Please design the adapter between a robot's wrist and a light wooden gripper; we need 2 a year. It goes on the robot first, and the gripper's flat base is then set on it.

Take the flange's axis as datum, x forward. The robot has an ISO 9409-1-50-4-M6 face: a 31.5 H7 recess, four M6 threads on a 50 mm circle, and a 6 mm dowel hole at (0, 25). The base has 6.05 mm dowel holes at (0, 25) and (25.5, −38), and pockets 12 mm wide and 7 mm deep over the wrist screws. Four M6 countersunk bolts come from the robot's side at x 15.5 and 35.5, y ±53, and run up into the gripper's two posts.

In a jam the posts bring up to 92 N m, and each rear bolt pulls about 1.5 kN. Apart from spigot and dowel, nothing may stand out toward the robot. The cell is dry.

The wrist screws must clamp on something that doesn't creep, and the post bolts' heads need a firm seat, so this is metal: 6061-T6, 6 mm thick. Two a year suits milling from a block. Spigot, flange face, outline and holes come from one set-up, which keeps them true to each other.

The spigot is 31.48 mm across and 5 mm long, with a 0.5 mm lead-in for the recess. A disc of 35 mm radius covers the screw circle. A cross bar 36 mm wide runs out to the post bolts and leaves 8 mm round each bolt's centre. Fillets of 9 mm blend bar and disc.

The bolts have 6.6 mm holes with 13.7 mm countersinks, so their heads lie below the face. The countersinks are 3.55 mm deep and leave 2.45 mm of straight hole. Both dowel holes are 5.98 mm, so the pins press in and stay with the plate when the gripper comes off.

The model, in FreeCAD:

```python
"""Wrist plate. The face that meets the robot's flange lies on z = 0, with the gripper toward +z. The flange's axis stands at x = 92.5, y = 0."""

import math
import FreeCAD as App
import Part
from FreeCAD import Vector

WRIST_X = 92.5
WRIST_T, WRIST_R = 6, 35
WRIST_EAR, WRIST_BLEND = 8, 9  # round the post bolts, and where the ears meet the disc
WRIST_PCD = 50
M6_CLEAR = 6.6
WRIST_SPIGOT, WRIST_SPIGOT_H, WRIST_LEAD = 31.48, 5, 0.5  # h7, in the flange's 31.5 H7
DOWEL_SEAT = 5.98
NEAR_DOWEL_Y = -38
BASE_L = 138
WIDTH = 132
POST_W = 40
POST_T = 20
POST_X = BASE_L - POST_W / 2
POST_Y = (WIDTH - POST_T) / 2
POST_BOLT_PITCH = 20
POST_BOLT_SINK = 13.7
CROSS_DOWEL = (10, 14)  # glued in, flush with the post's inner face
POST_BOLT_IN = (POST_T - CROSS_DOWEL[1]) / 2  # from the post's middle


def grid(x, x_pitch, y_pitch, x_count=2, y_count=2):
    """Points of a pattern that is centred on x and on the gripper's middle plane."""
    return [(x + (i - (x_count - 1) / 2) * x_pitch, (j - (y_count - 1) / 2) * y_pitch) for i in range(x_count) for j in range(y_count)]


def hole(x, y, diameter):
    """Cutter for a hole through the plate."""
    return Part.makeCylinder(diameter / 2, WRIST_T + 2, Vector(x, y, -1))


WRIST_HOLES = grid(WRIST_X, WRIST_PCD / math.sqrt(2), WRIST_PCD / math.sqrt(2))
DOWELS = [(WRIST_X, WRIST_PCD / 2), (POST_X, NEAR_DOWEL_Y)]
POST_BOLTS = grid(POST_X, POST_BOLT_PITCH, 2 * (POST_Y - POST_BOLT_IN))

ear_x, ear_y = POST_BOLTS[-1]
ears_l, ears_w = POST_BOLT_PITCH + 2 * WRIST_EAR, 2 * (ear_y + WRIST_EAR)
ears = Part.makeBox(ears_l, ears_w, WRIST_T, Vector(POST_X - ears_l / 2, -ears_w / 2, 0))
ears = ears.makeFillet(WRIST_EAR, [e for e in ears.Edges if abs(e.CenterOfMass.z - WRIST_T / 2) < 0.01])

disc = Part.makeCylinder(WRIST_R, WRIST_T, Vector(WRIST_X, 0, 0))
plate = ears.fuse(disc).removeSplitter()
corners = [
    e for e in plate.Edges
    if abs(e.CenterOfMass.z - WRIST_T / 2) < 0.01
    and WRIST_X < e.CenterOfMass.x < ear_x
    and abs(e.CenterOfMass.y) < WRIST_R
]
plate = plate.makeFillet(WRIST_BLEND, corners)

spigot = Part.makeCylinder(WRIST_SPIGOT / 2, WRIST_SPIGOT_H, Vector(WRIST_X, 0, -WRIST_SPIGOT_H))
spigot = spigot.makeChamfer(WRIST_LEAD, [e for e in spigot.Edges if e.CenterOfMass.z < -WRIST_SPIGOT_H + 0.01])
plate = plate.fuse(spigot).removeSplitter()

cutters = [hole(x, y, M6_CLEAR) for x, y in WRIST_HOLES + POST_BOLTS]
cutters += [hole(x, y, DOWEL_SEAT) for x, y in DOWELS]
# 90 degree countersinks, open on z = 0
cutters += [Part.makeCone(POST_BOLT_SINK / 2, 0, POST_BOLT_SINK / 2, Vector(x, y, 0)) for x, y in POST_BOLTS]

result = plate.cut(cutters).removeSplitter()
Part.show(result)
```
